Soft-cased lithium cells are strapped against a flat nylon tray under a small drone, and need a cushion at each end of the tray; two per craft, 20,000 a year. From the tray's centre, the free strip for each runs from 5.3 to 8.4 mm along the cells, between two elastic strands, and is 23.2 mm long between side stops 1.6 mm high. Flush M2 screw heads, 3.8 mm across, lie at ±8 mm in both directions and must not fall out while the craft is being built on top of them. Each cushion takes about 11 N.

The cushion must stick to the tray, since it also holds the loose screws during assembly. Self-adhesive foam strip does both jobs, and a steel-rule die cuts it.

At 22 x 3 mm it fills the strip between strands and stops. It reaches 0.35 mm past the screws' centres, so it covers more than half of each head and traps it.

The strip is 1 mm thick, so the 1.6 mm stops still stand 0.6 mm above it and catch the cells' sides. The load spreads to 11 / 66 = 0.17 MPa; how far the foam settles under that over months is to be tested. Corners of 0.8 mm radius are slower to peel than square ones.

The part in build123d (millimetres):

```python
"""Battery pad. The origin is the pad's own middle, 6.85 mm along the cells from the tray's centre.
The cells press on the face at z = 0; the face at z = 1 sticks to the tray."""

from build123d import *

PAD_W = 22
PAD_L = 3
PAD_T = 1
PAD_R = 0.8
width = PAD_W
length = PAD_L
thickness = PAD_T

with BuildPart() as foam:
    with BuildSketch():
        RectangleRounded(width, length, PAD_R)
    extrude(amount=thickness)

result = foam.part
```
